At the nose and tail of a cargo drone, one arm is bolted to a member between the frame's side channels. Please design that member.

Datum is its centre. The channels' webs are at ±162 mm; inside them there is 63.85 mm of height, and their flanges reach in to ±139.6. Two M5 screws enter each end at heights ±12. Decks 1.9 mm thick lie above and below, 69.85 mm apart, with M5 screws at ±60 and ±125 and 6 mm dowels at ±20 and ±47. The top also takes an M5 post at the centre. The arm's flange is 93 x 67 mm, held by four M6 screws from inside at ±34 across and ±21 in height. Its leads pass a 25 mm hole at the centre, whose gland has M4 screws at ±17.

The rotor lifts 560 N, 0.84 m away. Mass matters. 300 a year.

The arm brings in 560 N x 0.84 m = 470 N m, which the member must hand on to the decks. Over the 72 mm between them that makes 6.6 kN in each. If the four dowels took it all, they would press on the 1.9 mm deck at 6,600 / (4 x 6 x 1.9) = 145 MPa, so the dowels suffice even before the screws help.

I mill it from 12 mm 6061-T6 plate and anodise it. The material stays solid round the arm's flange and above and below it, where the dowels' holes go 13 mm deep. Further out it spaces the decks and passes the lift on to the channels, a small load, so a window 48 mm high lightens each side out to 143 mm. A narrower tongue of each window, 26 mm high, reaches in between the flange's screws, where little load passes.

The dowel holes are drilled and reamed through deck and member together at assembly, because separately made holes wouldn't line up closely enough to share the load.

The part in build123d (millimetres):

```python
"""End member."""

from build123d import *

BEAM_H, BEAM_W, BEAM_T = 69.85, 25.4, 3  # stock channel, open to the inside
BEAM_Y = 165
HALF_H = BEAM_H / 2
MEMBER_SCREW_Z = 12
END_MEMBER_T, END_DECK_Y = 12, (-125, -60, 60, 125)
END_WINDOW_Y, END_WINDOW_H, END_TONGUE_Y, END_TONGUE_H = (54, 143), 48, 25, 26  # each window reaches in between the flange's screws
END_DOWEL_D = 6
DOWEL_PRESS = 0.02
DOWEL_DEPTH = 13
END_DOWEL_Y = (20, 47)
CABLE_HOLE = 25
GLAND_SCREW = 17
FLANGE_SCREWS = [(y, z) for y in (-34, 34) for z in (-21, 21)]
PITCH = {3: 0.5, 4: 0.7, 5: 0.8, 6: 1, 8: 1.25}
CLEAR = {3: 3.4, 4: 4.5, 5: 5.5, 6: 6.6, 8: 9}
UP = (0, 0, 1)
HIGH = (Align.CENTER, Align.CENTER, Align.MAX)


def at(point, way=UP):
    """A place on a face; its z points out of the material."""
    return Plane(origin=point, z_dir=way).location


def drill(d, depth, places):
    with Locations(*places):
        Cylinder(d / 2, depth, align=HIGH, mode=Mode.SUBTRACT)


def tap(d, depth, places, blind=True):
    drill(d, depth, places)
    if blind:
        drill(d - PITCH[d], depth + 3 * PITCH[d], places)


def both(values):
    return [sign * v for v in values for sign in (-1, 1)]


def corners(sketch, test):
    return [v for v in sketch.vertices() if test(v.X, v.Y)]


def member_outline():
    """Full height between the beams; the ends enter the channels. The frame's y and z are the sketch's x and y."""
    end, tongue, step = BEAM_Y - BEAM_T, HALF_H - BEAM_T - 0.2, BEAM_Y - BEAM_W - 3
    quarter = [(end, tongue - 1), (end - 1, tongue), (step, tongue), (step - 7, HALF_H)]
    half = quarter + [(-x, y) for x, y in quarter[::-1]]
    with BuildSketch() as outline:
        Polygon(*half, *[(-x, -y) for x, y in half], align=None)
        fillet(corners(outline, lambda x, y: abs(abs(x) - step) < 0.1), 8)
    return outline.sketch


def member_ends():
    return [at((s * (BEAM_Y - BEAM_T), z, 0), (s, 0, 0)) for s in (-1, 1) for z in both([MEMBER_SCREW_Z])]


inner, outer = END_WINDOW_Y
half = [(END_TONGUE_Y, END_TONGUE_H / 2), (inner, END_TONGUE_H / 2), (inner, END_WINDOW_H / 2), (outer, END_WINDOW_H / 2)]
with BuildPart() as member:
    extrude(member_outline(), amount=END_MEMBER_T / 2, both=True)
    with BuildSketch() as windows:
        Polygon(*[(y, -z) for y, z in half], *half[::-1], align=None)
        fillet(corners(windows, lambda y, z: abs(y - inner) < 0.1 and abs(z) < END_WINDOW_H / 2 - 1), 3)
        fillet(corners(windows, lambda y, z: y < END_TONGUE_Y + 1 or abs(z) > END_WINDOW_H / 2 - 1), 7)
        mirror(about=Plane.YZ)
        Circle(CABLE_HOLE / 2)
    extrude(amount=END_MEMBER_T, both=True, mode=Mode.SUBTRACT)
    tap(4, END_MEMBER_T, [at((y, 0, END_MEMBER_T / 2)) for y in both([GLAND_SCREW])], blind=False)
    drill(CLEAR[6], END_MEMBER_T, [at((y, z, END_MEMBER_T / 2)) for y, z in FLANGE_SCREWS])
    tap(5, 12, member_ends() + [at((0, HALF_H, 0), (0, 1, 0))])
    for side in (-1, 1):
        tap(5, HALF_H - END_WINDOW_H / 2 + 7, [at((y, side * HALF_H, 0), (0, side, 0)) for y in END_DECK_Y], blind=False)
        drill(END_DOWEL_D - DOWEL_PRESS, DOWEL_DEPTH, [at((y, side * HALF_H, 0), (0, side, 0)) for y in both(END_DOWEL_Y)])

result = member.part
```
